The sample module of a benchtop spectrophotometer needs a fixed front that frames its removable door. Coordinates: x right from the centreline, y rearward from the front's foremost point, z above the bench.

- Door: 268 mm wide at its back (y = 22), centred on x = -12, lower edge at z = 66, corners R13. It narrows forward by 1° and is pulled off forward.
- A 268 mm deck, in line with the door, crosses the top from y = 22.3, z = 328 to 331.
- Two steel flanges at y = 22 have 3.4 mm holes at x = -158 and 134, z = 100 and 300.
- Side covers and top start at y = 38.3. Outline there: 420 mm wide, z = 8 to 331.
- The face bows 10 mm; the door follows the same curve, 3 mm proud of it.
- Status light: 24 x 4.5 mm at x = 192, z = 291, narrowing forward by 1° from its flange at y = 18; screws 15 mm above and below.
- Hand pressure only; wiped with 70% ethanol.
- 1,000 a year for eight years.

The door decides this part: it must come out forward without catching, and nobody should see past it into the housing.

I mould the frame in PC-ABS. Over 8,000 pieces the mould pays, and bosses and return wall come with the shape. Walls are 3 mm with 1° of draft.

- **U shape:** the top stays open over the door's width, because the deck crosses there.
- **Door notch:** 0.3 mm of gap at the door's back, widening forward, so the door is free as soon as it moves.
- **Return wall:** 3 mm thick, it runs back to y = 22, where its sides end on the steel flanges. Without it the gap would open into the housing.
- **Four bosses:** they end on the same plane, so screws enter from behind and none shows. Each is 6.5 mm across with a 2.3 mm pilot.
- **Status light:** its slot clears it by 0.3 to 0.4 mm, and two shorter bosses end at y = 18 to carry it.

The outer front edges are rounded to 3 mm.

The model, in CadQuery:

```python
"""Front surround."""

import cadquery as cq

HALF = 210
HEIGHT = 345
SKIRT = 8
WALL, DRAFT, GAP = 3, 1, 0.3
ROOT_R, BLEND_R = WALL / 2, 0.8  # inside corners between walls, and where room is short
SEAM = 38
MODULE_TOP = 331
TOP_EDGE = 6
BOW = 10  # the front bulges by this much
LIGHT_X, LIGHT_Z, LIGHT_W, LIGHT_H = 192, 291, 24, 4.5  # a little inboard, to clear the corner's wall
LIGHT_SCREWS, LIGHT_SEAT = [(0, -15), (0, 15)], 18
LID_X = -12
LID_HALF = 134
DOOR_SILL = 66
LINER_FRONT = 22
LINER_TOP = MODULE_TOP - TOP_EDGE
FRONT_FIX_Z = (100, 300)
SURROUND_FIX = 146


def shifted(points, by):
    return [(x + by[0], y + by[1]) for x, y in points]


def oblong(x0, x1, y0, y1, r, z0, z1, inset=0):
    """A rounded oblong, drawn from z0 to z1 and narrowing by the draft."""
    sketch = (
        cq.Sketch()
        .rect(x1 - x0 - 2 * inset, y1 - y0 - 2 * inset)
        .vertices()
        .fillet(r - inset)
        .reset()
    )
    return (
        cq.Workplane("XY", origin=((x0 + x1) / 2, (y0 + y1) / 2, z0))
        .placeSketch(sketch)
        .extrude(z1 - z0, taper=DRAFT)
    )


def bosses(points, root, tip, d=6.5, pilot=2.3):
    """Drafted screw bosses that hang from a wall."""
    high = root - tip
    places = cq.Workplane("XY", origin=(0, 0, tip)).pushPoints(points)
    posts = places.eachpoint(cq.Solid.makeCone(d / 2, d / 2 + high / 80, high), True, combine=True)
    pilots = places.eachpoint(cq.Solid.makeCone(pilot / 2, pilot / 2 - high / 100, high), True, combine=True)
    return posts.cut(pilots)


def surround_body(inset=0):
    """A drafted outline closed by the bowed front: x across, y up, z forward."""
    middle, half = (SKIRT + MODULE_TOP) / 2, (MODULE_TOP - SKIRT) / 2
    radius = (half ** 2 + BOW ** 2) / (2 * BOW)
    bow = (
        cq.Workplane("YZ", origin=(0, middle, -radius))
        .circle(radius - inset)
        .extrude(2 * HALF, both=True)
    )
    return oblong(-HALF, HALF, SKIRT, MODULE_TOP, 4.5, -SEAM, 5, inset).intersect(bow)


def door_notch(grow):
    return oblong(
        LID_X - LID_HALF, LID_X + LID_HALF, DOOR_SILL, 2 * HEIGHT, 13, 5, -LINER_FRONT, -GAP - grow
    )


# the edges where the return wall meets the front
door_edges = cq.selectors.BoxSelector(
    (LID_X - LID_HALF - 11, DOOR_SILL - 11, 1 - LINER_FRONT),
    (LID_X + LID_HALF + 11, HEIGHT, 0),
    boundingbox=True,
)

hollow = (
    surround_body(WALL)
    .cut(door_notch(WALL + 0.5))  # return wall round the door
    .edges(door_edges)
    .fillet(ROOT_R)
)
hollow = (
    hollow.faces("%CYLINDER")
    .sort(lambda f: f.Area())[-1]
    .edges(-door_edges)
    .fillet(BLEND_R)
)

inside = (
    bosses([(LID_X + s * SURROUND_FIX, z) for s in (-1, 1) for z in FRONT_FIX_Z], 0, -LINER_FRONT)
    .union(bosses(shifted(LIGHT_SCREWS, (LIGHT_X, LIGHT_Z)), 0, -LIGHT_SEAT))
    .intersect(surround_body(WALL / 2))
)

liner_gap = cq.Workplane("XY", origin=(LID_X - LID_HALF - GAP, LINER_TOP, -SEAM)).box(
    2 * (LID_HALF + GAP), HEIGHT - LINER_TOP, SEAM - LINER_FRONT, centered=False
)
light = oblong(
    LIGHT_X - LIGHT_W / 2, LIGHT_X + LIGHT_W / 2,
    LIGHT_Z - LIGHT_H / 2, LIGHT_Z + LIGHT_H / 2,
    1.5, 0, -11, -0.3,
)

surround = (
    surround_body()
    .faces("%CYLINDER")
    .edges()
    .fillet(3)
    .cut(hollow)
    .union(inside)
    .cut(door_notch(0.5))
    .cut(liner_gap)
    .cut(light)
)

result = surround
```
